This piece shuts the liquid's way through an acid valve and also keeps the liquid from the actuator above. Nothing may slide in the liquid. Datum: the housing's ledge, heights in mm upward.

- Seat: flat ring, radius 12.7 to 15.7, top at -11. Travel 6.4 up.
- Chamber wall: radius 24.2 at the ledge.
- At the ledge: a tongue, radius 25.4 to 26.9, 3 high, then a moat out to 28.3. An insert presses down at 3.7. Inside the rim its nose reaches down to 1.0 at radius 23.8, and from there its underside rises inward at 30° to radius 17.5.
- Stem above: tapped M10, hole 33 deep from -2.2. Its plate, radius 17, rises outward at 30° from radius 11.8.

Springs press with 1,120 N. Liquid: 7 bar, or 5.6 bar at 130 °C, or 0.9 bar vacuum. Life: 220,000 strokes. Our lathes can't groove end faces. 5,000 a year.

Flexing in hot acid points to PTFE. It can't be injection moulded, so the piece is turned from sintered rod; the grooves in its faces are milled.

Poppet, web and rim are one piece, so no joint meets the liquid. The web is 0.7 mm thick and arched at 7 mm radius: tension at 7 bar is 0.7 x 7 / 0.7 = 7 MPa, against about 13 MPa yield when cold. At 130 °C and 5.6 bar it is 0.56 x 7 / 0.7 = 5.6 MPa, but PTFE then yields at about 4 MPa, so the web as drawn stretches. Before it is made, the web must grow to 1.2 mm, all of it on the wet side, where the arch's radius falls to 6.5 mm: 0.56 x 6.5 / 1.2 = 3.0 MPa. More thickness raises the bending strain, here from 0.35 / 7.35 = 4.8% to 0.6 / 7.1 = 8.5%. Its life, above all when hot, needs a test.

The poppet's groove, 0.5 mm deep, settles on the seat, and its round flanks lead it on. The seat carries 1,120 / 268 = 4.2 MPa.

The rim's slot is 1.4 mm wide for the 1.5 mm tongue, and its lip 1.5 mm for the 1.4 mm moat, so it seals on its flanks even when the clamp relaxes. The M10 stud has 20 mm of thread, since PTFE is weak. Its root is plain for 8.2 mm and turned to 8 mm, since the stem's thread is only 8.4 mm across its crests. A 10 mm root would have a section of 79 mm² where the thread has room for about 65, so the stem could jam before its plate reached the poppet's back. The model below still has the 0.7 mm web.

CAD program (FreeCAD, mm):

```python
"""Diaphragm. Shut, the web's cone lies on the stem's plate; as the poppet lifts, the arch rolls inward and the web lies on the insert."""

import FreeCAD as App
import Part
from FreeCAD import Vector
from math import acos, cos, degrees, radians, sin, tan

M10 = (10, 1.5, 8.5)
ORIFICE_R = 12.7
CHAMBER_R = 24
SEAT_Z = 46
SEAT_W = 3
LEDGE_Z = 57
TONGUE_R = 25.4
TONGUE_W = 1.5
TONGUE_H = 3
MOAT_R = 28.3
POPPET_R, POPPET_GROOVE, SEAT_PLAY, CONE_TIP_R, CONE_BASE_R, CONE_H = 17, 0.5, 0.2, 5, 11, 2.7
WAIST_R, WAIST_FILLET, BACK_SLOPE = 11, 1, 15
WEB_R, WEB_T, WEB_SLOPE, VALLEY_R, VALLEY_Z = 7, 0.7, 30, 1, 2
RIM_R = MOAT_R + 0.05
RIM_T = TONGUE_H + 0.8
RIM_SLOT, RIM_LEAD = (TONGUE_R + 0.05, TONGUE_R + TONGUE_W - 0.05), 0.3
POPPET_FACE = SEAT_Z - POPPET_GROOVE - LEDGE_Z
CROWN = Vector(CHAMBER_R - WEB_R * sin(radians(WEB_SLOPE)), -WEB_R * cos(radians(WEB_SLOPE)))  # centre of the web's arch
BACK_Z, BACK_FILLET, RELIEF_W = -2.2, 4, 8.2  # the relief clears the crests of the stem's thread
STUD_L = 2 * M10[0] + RELIEF_W


def slope(angle):
    return tan(radians(angle))


def around(centre, radius, angle):
    """A point about a centre; the angle counts from the top, outward."""
    return centre + Vector(radius * sin(radians(angle)), radius * cos(radians(angle)))


def arc(centre, radius, start, end):
    """An arc about a centre, between two angles that count from the top, outward."""
    return Part.Arc(*[around(centre, radius, a) for a in (start, (start + end) / 2, end)]).toShape()


def polyline(*corners):
    return Part.makePolygon([Vector(*c) for c in corners]).Edges


def on_arch(radius, angle):
    """A point about the centre of the web's arch; the angle counts from its crown, outward."""
    return around(CROWN, radius, angle)


def on_cone(r, above=0):
    """A corner on the cone that runs from the arch down to the poppet's waist, on its wet side or so far above it."""
    end = on_arch(WEB_R + above, -WEB_SLOPE)
    return Vector(r, end.y - (end.x - r) * slope(WEB_SLOPE))


def valley_angle():
    """Where the dry side leaves the arch and turns up to the rim."""
    return degrees(acos((VALLEY_Z - CROWN.y) / (WEB_R + WEB_T + VALLEY_R)))


def back_r():
    """Where the dry side meets the poppet's flat back."""
    return (BACK_Z - on_cone(0, WEB_T).y) / slope(WEB_SLOPE)


def web_faces():
    """The wet side of the web, from the rim round the waist to the poppet's edge, and the dry side, from the rim inward."""
    cone_end = on_cone(WAIST_R + WAIST_FILLET * (1 - sin(radians(WEB_SLOPE))))
    waist = around(cone_end, WAIST_FILLET, 180 - WEB_SLOPE)
    waist_end = around(waist, WAIST_FILLET, BACK_SLOPE - 180)
    wet = [
        arc(CROWN, WEB_R, WEB_SLOPE, -WEB_SLOPE),
        Part.makeLine(on_arch(WEB_R, -WEB_SLOPE), cone_end),
        arc(waist, WAIST_FILLET, -WEB_SLOPE, BACK_SLOPE - 180),
        Part.makeLine(waist_end, Vector(POPPET_R, waist_end.y - (POPPET_R - waist_end.x) * slope(BACK_SLOPE))),
    ]

    turn = valley_angle()
    back = Vector(back_r() - BACK_FILLET * slope(WEB_SLOPE / 2), BACK_Z + BACK_FILLET)
    dry = [
        arc(on_arch(WEB_R + WEB_T + VALLEY_R, turn), VALLEY_R, 90, 180 + turn),
        arc(CROWN, WEB_R + WEB_T, turn, -WEB_SLOPE),
        Part.makeLine(on_arch(WEB_R + WEB_T, -WEB_SLOPE), around(back, BACK_FILLET, 180 - WEB_SLOPE)),
        arc(back, BACK_FILLET, 180 - WEB_SLOPE, 180),
    ]
    return wet, dry


def stud(size, length, z=0):
    """Corners of a threaded end, from its shoulder at the height z over the relief to its tip."""
    r, root = size[0] / 2, size[2] / 2 - 0.25
    return [(root, z), (root, z + RELIEF_W), (r, z + RELIEF_W), (r, z + length - r + root), (root, z + length), (0, z + length)]


wet, dry = web_faces()
wet_start, wet_end = wet[0].Vertexes[0].Point, wet[-1].Vertexes[-1].Point
dry_start, dry_end = dry[0].Vertexes[0].Point, dry[-1].Vertexes[-1].Point
tip, (inner, outer) = POPPET_FACE - CONE_H, RIM_SLOT

# The groove's round flanks lead the poppet onto the seat
groove_in = Vector(ORIFICE_R - SEAT_PLAY, POPPET_FACE)
groove_out = Vector(ORIFICE_R + SEAT_W + SEAT_PLAY, POPPET_FACE)
groove = [
    arc(groove_out, POPPET_GROOVE, 90, 0),
    Part.makeLine(around(groove_out, POPPET_GROOVE, 0), around(groove_in, POPPET_GROOVE, 0)),
    arc(groove_in, POPPET_GROOVE, 0, -90),
]

edges = wet + polyline(wet_end, (POPPET_R, POPPET_FACE), (groove_out.x + POPPET_GROOVE, POPPET_FACE))
edges += groove
edges += polyline((groove_in.x - POPPET_GROOVE, POPPET_FACE), (CONE_BASE_R, POPPET_FACE), (CONE_TIP_R, tip), (0, tip),
                  *stud(M10, STUD_L, BACK_Z)[::-1], dry_end)
edges += dry[::-1]
edges += polyline(dry_start, (dry_start.x, RIM_T), (RIM_R, RIM_T), (RIM_R, RIM_LEAD), (RIM_R - RIM_LEAD, 0),
                  (outer + RIM_LEAD, 0), (outer, RIM_LEAD), (outer, TONGUE_H), (inner, TONGUE_H), (inner, RIM_LEAD),
                  (inner - RIM_LEAD, 0), wet_start)

profile = Part.Face(Part.Wire(edges))
profile.rotate(Vector(0, 0, 0), Vector(1, 0, 0), 90)
diaphragm = profile.revolve(Vector(0, 0, 0), Vector(0, 0, 1), 360)

result = diaphragm
Part.show(result)
```
